A belt pulley drives the wave generator of a robot's shoulder reducer through this short shaft. Datum: the floor of the generator's recess, z outward along the axis (mm).
- Generator: recess 42 across, four tapped M4 on a 32 circle.
- Ball bearing 17 × 35 × 10 from z 13 to 23, kept on the shaft by a retaining ring.
- Lip seal for a 17 shaft, from z 25 to 32.
- Pulley: starts at z 33, bore 14, keyway for a 5 × 5 × 14 key. A washer on its outer side, at z 50.5, clamps it with an M5 screw into the shaft.
- Torque: 3.2 N m average, 6.7 N m peak, both ways, at up to 3340 rpm.
- Grease inside the seal, dry belt outside.
- 400 a year.

The torque is small, but the shaft turns fast, carries a seal and must run true. I turn it from 42CrMo4 bar that is bought hardened and tempered, and grind the seats.

A flange 42 mm across and 4 mm thick fits the generator's recess closely, which centres the shaft, and takes four M4 screws. A 21 mm collar follows: it gives the bearing its shoulder and leaves the screw heads free. The 17 mm seat is a light press fit in the bearing and runs on under the seal, with a groove between the two for the retaining ring.

The bar alone is too soft for the seal's track: it has about 30 HRC, and a lip seal wants at least 45. Before it is ground, the 17 mm seat is therefore induction-hardened from z 25 to 32, to at least 50 HRC and 0.5 mm deep. The 0.3 mm chamfer at the seat's outer end is too small to lead the seal on: it starts at 16.4 mm, and the lip wants about 15. A larger one would take away the pulley's shoulder, so the seal goes on over a tapered sleeve, 14 mm in the bore and 15 to 17 mm outside, that is pushed up to the shoulder and drawn off again before the key goes in.

The 14 mm end stops 0.5 mm short of the washer, so that the screw clamps the pulley against the shoulder and not the washer against the shaft. The key takes the torque. Beside its 3 mm deep seat about 11 mm of steel is left, less the 5 mm thread: 16 × 6,700 / (π × 11³ × 0.96) = 27 MPa, far below what this steel bears.

The model, in CadQuery:

```python
"""J2 input shaft. It is drawn from the floor of the generator's recess, z = 0.
Where a comment says "along y", the place is counted along the joint's axis from the robot's middle plane; this floor lies at 61 there."""

import cadquery as cq

CLOSE = 0.02  # a close pilot under its bore (g6)
GRIP = 0.01  # a bearing's ring on its shaft (m5)
PITCH = 0.8  # of the M5 end screw
CLEARANCE = 4.5  # for M4

floor = 61  # along y
flange, thick = 42, 4
pcd = 32
collar = 21
seat = 74 - floor
end_screw = 5
bore, wide = 17, 10  # bearing 6003
groove_d, groove_wide = 16.2, 1.1  # DIN 471
shoulder = 94 - floor  # where the pulley's nose meets the shaft, past the bearing, its circlip and the seal
pulley_bore = 14
stub = 17  # the length of the shaft's end, which stops short of the washer
key = (5, 14)  # width, length
edge = 0.3
length = shoulder + stub

# The seal's track, z 25 to 32, is induction-hardened to at least 50 HRC, 0.5 deep, before it is ground; the seal goes on over a tapered sleeve.
result = cq.Workplane("XY").circle((flange - CLOSE) / 2).extrude(thick).edges("%CIRCLE").chamfer(edge)
for d, low, high in [(collar, thick, seat), (bore + GRIP, seat, shoulder), (pulley_bore, shoulder, length)]:
    step = cq.Workplane("XY", origin=(0, 0, low)).circle(d / 2).extrude(high - low)
    result = result.union(step.faces(">Z").edges().chamfer(edge))

# for a circlip
groove = cq.Workplane("XY", origin=(0, 0, seat + wide)).circle(groove_d / 2 + 2).circle(groove_d / 2).extrude(groove_wide)
result = result.cut(groove)

# For a DIN 6885 A key of (width, length), sunk 0.6 of its height.
key_depth = 0.6 * key[0]
key_seat = (
    cq.Workplane("YZ", origin=(pulley_bore / 2 - key_depth, 0, shoulder + stub / 2))
    .slot2D(key[1], key[0], 90)
    .extrude(key_depth + 0.5)
)
result = result.cut(key_seat)

screws = cq.Workplane("XY").polarArray(pcd / 2, 45, 360, 4).circle(CLEARANCE / 2).extrude(thick + 1)
result = result.cut(screws)

# The drill passes the tap by two pitches.
tap_depth = 2.5 * end_screw
tap = cq.Workplane("XY", origin=(0, 0, length)).circle(end_screw / 2).extrude(-tap_depth)
core = cq.Workplane("XY", origin=(0, 0, length)).circle((end_screw - PITCH) / 2).extrude(-(tap_depth + 2 * PITCH))
result = result.cut(tap).cut(core)
```
